Inside a gas stove cart, an upright wall separates the pan shelves on its left from a propane cylinder on its right. Measure x to the right from the wall's left face, y from mid-depth, and heights from the floor.

- Room: 704 mm high; y from -269.5 to the back panel at +269.5.
- M4 fixings: floor at x 16, y ±200; back panel at x 16, 102 and 602 mm up.
- A heat shield's lip lies on the wall's top edge, with M4 screws at x 20, y ±170. The shield's side starts at x 30.
- Two shelves, 100 N each, rest half their load on the wall through M5 screws at y ±200, 224 and 529 mm up.
- The 310 mm cylinder goes in from the front; the open door leaves room up to x 378.
- Sheltered, but outdoors and damp. 4,000 a year.

Each shelf screw brings only 25 N, which on 0.5 mm sheet is 25 / (0.5 x 5) = 10 MPa under an M5 screw. So the thinnest gauge will do, provided its edges are stiff. I fold 28 mm flanges on all four sides of a DC01 steel sheet, punched on a turret press and powder coated against damp.

All the flanges point right, toward the cylinder. The left face stays flat for the shelves, and one set of flanges does every job: the bottom one is screwed to the floor, the rear one to the back panel, and the top one carries the heat shield. At 28 mm they stop 2 mm short of the shield's side. The front flange still leaves 350 mm for a 310 mm cylinder. But a plain free edge there would be bare 0.5 mm sheet, only 20 mm from a cylinder that goes in centrally, and could cut the hands that carry it. So that edge has an 8 mm hem, folded flat against the flange's rear face: hands meet a rounded fold 1 mm thick, and the flange stays 28 mm wide.

The wall fills the full 539 x 704 mm. Holes are 4.5 mm for the M4 screws and 5.5 mm for the M5 ones.

CAD program (CadQuery, mm):

```python
"""Divider, drawn lying on its left face.

x here is the brief's y, y is the brief's height less 352 mm, and z is the brief's x.
"""

import cadquery as cq

DEPTH = 610
TOP = 905
POST_T = 1.5
THIN_T = 0.5
BEND_R = 1.5
RELIEF = 0.5  # corner notches reach this far past the bends
APRON = 45
FLOOR = 156
IN_D = DEPTH - 2 * POST_T
WALL_H = TOP - APRON - FLOOR
WALL_Z = FLOOR + WALL_H / 2
LEDGE = 34
LIP = 12
FLANGE = 28
HEM = 8  # keeps the front flange's edge from cutting hands
BACK_Y = IN_D / 2 - LEDGE
SPARE_Z = (TOP - 105, TOP - 220, TOP - 525)
M5_CLEAR = 5.5
M4_CLEAR = 4.5
SHIELD_LEFT = FLANGE + 2
SIDES = (-1, 1)

# Screw places, each in the plane of the face it goes through
SHELF_WALL_SCREWS = [(s * 200, z - WALL_Z) for z in SPARE_Z[1:] for s in SIDES]
DIVIDER_FOOT_SCREWS = [(s * 200, FLANGE - LIP) for s in SIDES]
DIVIDER_BACK_SCREWS = [(s * 250, FLANGE - LIP) for s in SIDES]
SHIELD_SCREWS = [(s * 170, SHIELD_LEFT - 10) for s in SIDES]


def folded(span, length, high, t):
    """A strip of thickness t along y, span wide outside, with both sides bent up to high."""
    centered = (True, True, False)
    outer = (
        cq.Workplane("XY")
        .box(span, length, high, centered=centered)
        .edges("|Y and <Z")
        .fillet(BEND_R + t)
    )
    inner = (
        cq.Workplane("XY", origin=(0, 0, t))
        .box(span - 2 * t, length, high - t, centered=centered)
        .edges("|Y and <Z")
        .fillet(BEND_R)
    )
    return outer.cut(inner)


def pan(w, d, t, flange, hem):
    """A pan, w x d outside, on z = 0, with a flange on each side; the one at -x is hemmed inward."""
    notch = 2 * (BEND_R + t + RELIEF)
    x_strip = folded(w, d - notch, flange, t)
    y_strip = folded(d, w - notch, flange, t).rotate((0, 0, 0), (0, 0, 1), 90)
    # The hem's two layers are drawn as one, with a rounded fold
    layers = cq.Workplane("XY", origin=(t - w / 2, 0, flange - hem)).box(
        2 * t, d - notch, hem, centered=(True, True, False)
    )
    fold = layers.edges("|Y and >Z").fillet(0.9 * t)
    return x_strip.cut(layers).union(fold).union(y_strip)


def holes(plane, origin, screws, d):
    """Cutters for the holes under these screws, through the sheet at origin."""
    return (
        cq.Workplane(plane, origin=origin)
        .pushPoints(screws)
        .circle(d / 2)
        .extrude(3, both=True)
    )


wall = (
    pan(2 * BACK_Y, WALL_H, THIN_T, FLANGE, HEM)
    .cut(holes("XZ", (0, -WALL_H / 2, 0), DIVIDER_FOOT_SCREWS, M4_CLEAR))
    .cut(holes("YZ", (BACK_Y, 0, 0), DIVIDER_BACK_SCREWS, M4_CLEAR))
    .cut(holes("XZ", (0, WALL_H / 2, 0), SHIELD_SCREWS, M4_CLEAR))
    .cut(holes("XY", (0, 0, 0), SHELF_WALL_SCREWS, M5_CLEAR))
)

result = wall
```
